For a small fanless motor, 1,500 a year: the end piece that carries the rear bearing and closes the body.

- Datum: the shield's inner end, z = 0, on the motor's axis; z points outward.
- Motor body: tube 85 mm outside and 80 mm inside, ending at z = 4.5.
- Bearing: 32 x 10 mm, z = 0 to 10. It slides with the shaft's heat growth, and a wave washer behind it needs 1.5 mm.
- Three M4 tie screws on a 69 circle at 60°, 180° and 300°. Heads 7 mm across and 4 high on 1 mm sealing washers 8 mm across must not stand proud.
- Each screw runs in an insulating tube, 5.5 mm across, which reaches z = 4.5 and aligns the shield.
- Bearing load: about 100 N radial. Splashes outside; low weight counts.

The bearing load is slight, so sealing, alignment and weight decide the shape. It is turned from 6061-T6 bar; spigot and bearing bore are cut on one axis.

The spigot is 79.96 mm and has an O-ring groove against splashes. The bearing bore is 32.01 mm, so the outer ring can slide. It is 11.5 mm deep, for the bearing and the washer's 1.5 mm, and ends blind, so no water gets in past the shaft.

A ring-shaped pocket, 39 to 58 mm across and 12 mm deep, takes out needless metal. It leaves 3.5 mm round the bearing and 4 mm in the end wall.

The tie screws sit in counterbores 6.5 mm deep, so washer and head end 1.5 mm below the surface. From inside, 5.6 mm sockets take the insulating tubes. They are 5 mm deep with a lead-in, and leave 4.5 mm of metal under each screw's washer.

The part in CadQuery (millimetres):

```python
"""Rear shield."""

from math import cos, radians, sin
import cadquery as cq

MOTOR_D = 85
EDGE = 0.5
LEAD_IN = 0.8
CLEAR = {3: 3.4, 4: 4.5, 5: 5.5}
PILOT_PLAY = 0.04
B6201 = (12, 32, 10)
TUBE_O_RING = (77, 1.5)
REAR_RIM = 11.5
TIE_CIRCLE, TIE_ANGLES, TIE_SINK = 69, (60, 180, 300), (8, 6.5)
TUBE_SOCKET = 5.6
REAR_SOCKET = 5
STATOR_D = 80
TUBE_SPIGOT = 4.5
SPIGOT_GROOVE_D, SPIGOT_GROOVE_W, SPIGOT_LAND = STATOR_D - 1.6 * TUBE_O_RING[1], 2, 1.2
REAR_L, WAVE_GAP, REAR_POCKET = TUBE_SPIGOT + REAR_RIM, 1.5, (39, 58, 12)
SPIGOT_R, GROOVE_R, RIM_R = (STATOR_D - PILOT_PLAY) / 2, SPIGOT_GROOVE_D / 2, MOTOR_D / 2
GROOVE_TOP = TUBE_SPIGOT - SPIGOT_LAND
SEAT_R, SEAT_DEPTH = (B6201[1] + 0.01) / 2, B6201[2] + WAVE_GAP
REAR_OUT = [
    (SPIGOT_R - EDGE, 0),
    (SPIGOT_R, EDGE),
    (SPIGOT_R, GROOVE_TOP - SPIGOT_GROOVE_W),
    (GROOVE_R, GROOVE_TOP - SPIGOT_GROOVE_W),
    (GROOVE_R, GROOVE_TOP),
    (SPIGOT_R, GROOVE_TOP),
    (SPIGOT_R, TUBE_SPIGOT),
    (RIM_R - 0.3, TUBE_SPIGOT),
    (RIM_R, TUBE_SPIGOT + 0.3),
    (RIM_R, REAR_L - 1),
    (RIM_R - 1, REAR_L),
    (0, REAR_L),
]
REAR_IN = [(SEAT_R + LEAD_IN, 0), (SEAT_R, LEAD_IN), (SEAT_R, SEAT_DEPTH), (0, SEAT_DEPTH)]


def polar(diameter, angle):
    return (diameter / 2 * cos(radians(angle)), diameter / 2 * sin(radians(angle)))


def ring_of(diameter, angles):
    return [polar(diameter, a) for a in angles]


def turned(points):
    return cq.Workplane("XZ").polyline(points).close().revolve(360, (0, 0, 0), (0, 1, 0))


def socket(depth):
    """A shield's seat for an insulating tube, from z = 0 up, with its lead-in."""
    r = TUBE_SOCKET / 2
    return turned([(0, 0), (r + EDGE, 0), (r, EDGE), (r, depth), (0, depth)])


pocket = (
    cq.Workplane("XY")
    .circle(REAR_POCKET[1] / 2)
    .circle(REAR_POCKET[0] / 2)
    .extrude(REAR_POCKET[2])
)

shield = (
    turned(REAR_OUT + REAR_IN[::-1])
    .cut(pocket)
    .copyWorkplane(cq.Workplane("XY", origin=(0, 0, REAR_L)))
    .pushPoints(ring_of(TIE_CIRCLE, TIE_ANGLES))
    .cboreHole(CLEAR[4], TIE_SINK[0], TIE_SINK[1], depth=REAR_L)
)
for x, y in ring_of(TIE_CIRCLE, TIE_ANGLES):
    shield = shield.cut(socket(REAR_SOCKET).translate((x, y, 0)))

result = shield
```
